Please design the pressure tube between two hull rings of an underwater vehicle; we need 12 a year. It works at 100 m in sea water, 1.0 MPa. Outside diameter is 200 mm, and the ring shoulders stand 286 mm apart.

Each ring enters by a 35 mm spigot, 189.9 mm across, but 191.5 mm for the first 12 mm. Its two 3.5 mm O-rings lie 17.5 and 26.5 mm from the shoulder and seal on a 190 H8 bore. Eight M4 threads lie 9 mm from each shoulder, every 45°, starting 22.5° from the top. Equipment 187 mm across slides through.

From the aft shoulder, an M24 mast stem passes through the top at 89 mm, and an M16 socket through the starboard side at 118 mm. Their shoulders sit 100.5 mm from the axis, on bonded seals 32 by 2 mm and 24 by 1.5 mm. Their inner nuts are 35 and 24 mm across. Inner pressure can reach 1 bar.

External pressure sets the wall. I take 6061-T6 tube with a 188 mm bore, which leaves 6 mm and passes the equipment. The long-tube rule gives collapse at 2 × 69,000 / 0.91 × (6/194)³ = 4.5 MPa, against 1.0 MPa.

Both ends are bored on the lathe. The seal bore runs 36 mm deep, 1 mm past the spigot. Its first 12 mm is opened to 191.6 mm, followed by a 15° lead-in, so the O-rings pass the screw holes without touching them. The M4 holes are countersunk to keep the skin smooth.

A bonded seal needs a flat face, so each port gets a milled spot face: 33 mm across at 98.5 mm from the axis for the mast, and 24.5 mm across at 99 mm for the socket. Inside, flats at 94.2 mm carry the nuts. That leaves 4.3 and 4.8 mm of metal between the faces. The outer edges are broken by 0.5 mm for hands.

The part in CadQuery (millimetres):

```python
"""Mid tube."""

import cadquery as cq

HULL_D = 200
HULL_R = HULL_D / 2
COLLAR_END = 87
FORE_LAND = 53
MID_TUBE_L = 286
FORE_SEAM_Y = -COLLAR_END - FORE_LAND
EDGE = 0.5
TUBE_BORE = 188
SEAL_D = 190  # H8/f7
SPIGOT_L = 35
SEAL_BORE_L = SPIGOT_L + 1
LEAD_L, LEAD_R = 3, 0.8  # 15 degree lead-in
PILOT_L = 12  # wider by the lead-in, so that the O-rings pass the screw holes untouched
SCREW_ROW = 9
HULL_SCREWS = [22.5 + 45 * k for k in range(8)]
CLEAR = {3: 3.4, 4: 4.5, 5: 5.5, 6: 6.6, 8: 8.4, 16: 16.5, 24: 24.5}
SINK = {4: 9.6, 5: 11.8}
SEAT_R = 99  # height of the M16 socket's spot face; the mast's lies 0.5 lower, for its thicker seal
SEAL_T = 1.5
MAST_SEAL_T = 2
FITTING_Z = SEAT_R + SEAL_T
NUT_SEAT_R = 94.2
PORTS = {16: (SEAT_R, 24.5, 26), 24: (FITTING_Z - MAST_SEAL_T, 33, 37)}  # by thread: height and diameter of the seal's seat, diameter of the nut's
MAST_Y = -229
MAST_THREAD = 24  # tightened to 40 N m, it presses with 8 kN; 150 N at the tip would lift a seal that had under 3.2 kN
KEY_Y = -258
KEY_ANGLE = 270


def around(z, r, angle):
    """A place on a round piece, facing outward; the angle counts from its top, +y."""
    place = cq.Location((0, 0, 0), (0, 0, 1), angle) * cq.Location((0, r, z), (1, 0, 0), -90)
    return cq.Workplane(cq.Plane(place))


def seal_bore(bore, inner, mouth, way):
    """Outline of a seal bore, from its mouth inward."""
    pilot = bore / 2 + LEAD_R
    return [(pilot + EDGE, mouth), (pilot, mouth + way * EDGE), (pilot, mouth + way * PILOT_L), (bore / 2, mouth + way * (PILOT_L + LEAD_L)),
            (bore / 2, mouth + way * SEAL_BORE_L), (inner / 2, mouth + way * (SEAL_BORE_L + bore - inner))]


def port(body, place, d, seat_d, depth):
    """A spot face with a hole or thread through the wall."""
    body = body.copyWorkplane(place).circle(seat_d / 2).cutBlind(3)
    return body.copyWorkplane(place).hole(d, depth)


def rim(z, way):
    """The broken edge between an end face and the hull's skin."""
    return [(HULL_R - EDGE, z), (HULL_R, z + way * EDGE)]


MID_PORTS = [(FORE_SEAM_Y - MAST_Y, 0, MAST_THREAD), (FORE_SEAM_Y - KEY_Y, 360 - KEY_ANGLE, 16)]


def tube_screws(length):
    return [around(z, HULL_R, a) for z in (SCREW_ROW, length - SCREW_ROW) for a in HULL_SCREWS]


length = MID_TUBE_L
ports = MID_PORTS

outline = [*rim(0, 1), *rim(length, -1)[::-1], *seal_bore(SEAL_D, TUBE_BORE, length, -1), *seal_bore(SEAL_D, TUBE_BORE, 0, 1)[::-1]]
tube = cq.Workplane("XZ").polyline(outline).close().revolve(360, (0, 0), (0, 1))

for place in tube_screws(length):
    tube = tube.copyWorkplane(place).cskHole(CLEAR[4], SINK[4], 90, 7)

for z, angle, size in ports:
    seat_r, seat_d, nut_seat_d = PORTS[size]
    tube = port(tube, around(z, seat_r, angle), CLEAR[size], seat_d, 8)
    tube = tube.copyWorkplane(around(z, NUT_SEAT_R, angle)).circle(nut_seat_d / 2).cutBlind(-3)

result = tube
```
